The cover over the lower body of a wheeled indoor robot, 150 a year. Its top is also the floor under a laser scanner's view. Heights are from the floor, positions from the robot's centre. Below it is a round ring, 277 mm in radius, with its rim at 124.8 mm and eight locating lugs just inside reaching 9 mm higher. Four M4 pillars end at 216 mm height, at 120 mm to each side and 40 mm ahead, and at 145 mm to each side and 145 mm behind. The scanner's 42 mm head stands 212 mm ahead, from 215 to 244 mm height. Column and battery pass through its top within a 240 mm width, from 8 mm ahead to 200 mm behind. The cover must lift past a tray 320 mm wide whose equipment lies 30 to 85 mm behind centre. Five 20 mm sensors look out at 152 mm height: straight back, and 14 and 40 degrees to each side.

One round bowl, open below, covers everything and has no side seam. I vacuum form it in ABS with a 3 mm wall, because 150 a year does not pay for an injection mould of this size. The side curves in from 277 mm radius at the rim to 257 mm at the top, with at least 4 degrees of draft, so it leaves the tool whole.

The top lies at 219 mm, its underside resting on the pillars, and 25 mm of the scanner's head stays free above it. A 46 mm hole gives that head 2 mm all round.

For column and battery I rout an opening 260 mm wide and 218 mm deep, and widen it to 330 mm along the tray, which leaves 5 mm a side when the shell is lifted. The rim ends at 125.2 mm, a 0.4 mm seam above the ring. Four 4.5 mm screw holes and five 20 mm sensor holes complete it.

The model, in CadQuery:

```python
"""Base shell."""

import math
import cadquery as cq

WALL = 3
SEAM = 0.2
PAST, FAR = 6, 1000
CLEARANCE = {2.2: 2.7, 3: 3.4, 4: 4.5, 5: 5.5, 6: 6.6}
RING_TOP, BASE_CORNER_R = 125, 7
SLOT_FLOOR = 219
BASE_PROFILE = [(257, SLOT_FLOOR), (271, 170), (277.7, RING_TOP - PAST - WALL)]
BASE_OPENINGS = [(99, 260, 218), (52, 330, 80)]  # y, width, depth: one for column and battery, one that lets the shell slide up past the tray
SONAR_D = 20
SONAR_TURNS = (50, 76, 104, 130)
RECEIVER_TURN = 90
SONAR_Z = 152
FRONT_PILLARS = [(-120, -40), (120, -40)]
TAB_TURNS = (45, 135)
TAB_PILLAR_R = 205
SCANNER_Y = -212
SCANNER_HEAD = (42, 29)


def sin(angle):
    return math.sin(math.radians(angle))


def cos(angle):
    return math.cos(math.radians(angle))


def circle_of(d, turns):
    return [(d / 2 * cos(a), d / 2 * sin(a)) for a in turns]


def on_bowl(profile, z, turn):
    """The plane that touches the base shell there."""
    arc = cq.Edge.makeThreePointArc(*[cq.Vector(x, y, 0) for x, y in profile])
    centre = arc.arcCenter()
    r = math.sqrt(arc.radius() ** 2 - (z - centre.y) ** 2)
    return cq.Plane(
        origin=((centre.x + r) * cos(turn), (centre.x + r) * sin(turn), z),
        xDir=(-sin(turn), cos(turn), 0),
        normal=(r * cos(turn), r * sin(turn), z - centre.y),
    )


SONARS, RECEIVER = [on_bowl(BASE_PROFILE, SONAR_Z, turn) for turn in SONAR_TURNS], on_bowl(BASE_PROFILE, SONAR_Z, RECEIVER_TURN)
PILLARS = FRONT_PILLARS + circle_of(2 * TAB_PILLAR_R, TAB_TURNS)


def bowl():
    profile = BASE_PROFILE
    section = (
        cq.Sketch()
        .arc(*profile)
        .segment((0, profile[-1][1]))
        .segment((0, profile[0][1]))
        .close()
        .assemble()
        .vertices(cq.selectors.NearestToPointSelector((*profile[0], 0)))
        .fillet(BASE_CORNER_R)
        .reset()
    )
    return (
        cq.Workplane("XZ")
        .placeSketch(section)
        .revolve(360, (0, 0, 0), (0, 1, 0))
        .faces("<Z")
        .shell(-WALL)
    )


def base_windows(height):
    windows = cq.Workplane("XY")
    for y, width, depth in BASE_OPENINGS:
        windows = windows.moveTo(0, y).rect(width, depth).extrude(height)
    return (
        windows.edges("|Z")
        .fillet(8)
        .moveTo(0, SCANNER_Y)
        .circle(SCANNER_HEAD[0] / 2 + 2)
        .extrude(height)
    )


part = (
    bowl()
    .cut(cq.Workplane("XY").box(FAR, FAR, RING_TOP + SEAM, centered=(True, True, False)))
    .cut(base_windows(SLOT_FLOOR + 1))
    .cut(
        cq.Workplane("XY", origin=(0, 0, SLOT_FLOOR))
        .pushPoints(PILLARS)
        .circle(CLEARANCE[4] / 2)
        .extrude(8, both=True)
    )
)

# Round holes through the shell, square to its surface
for seat in [*SONARS, RECEIVER]:
    part = part.cut(cq.Workplane(seat).circle(SONAR_D / 2).extrude(8, both=True))

result = part
```
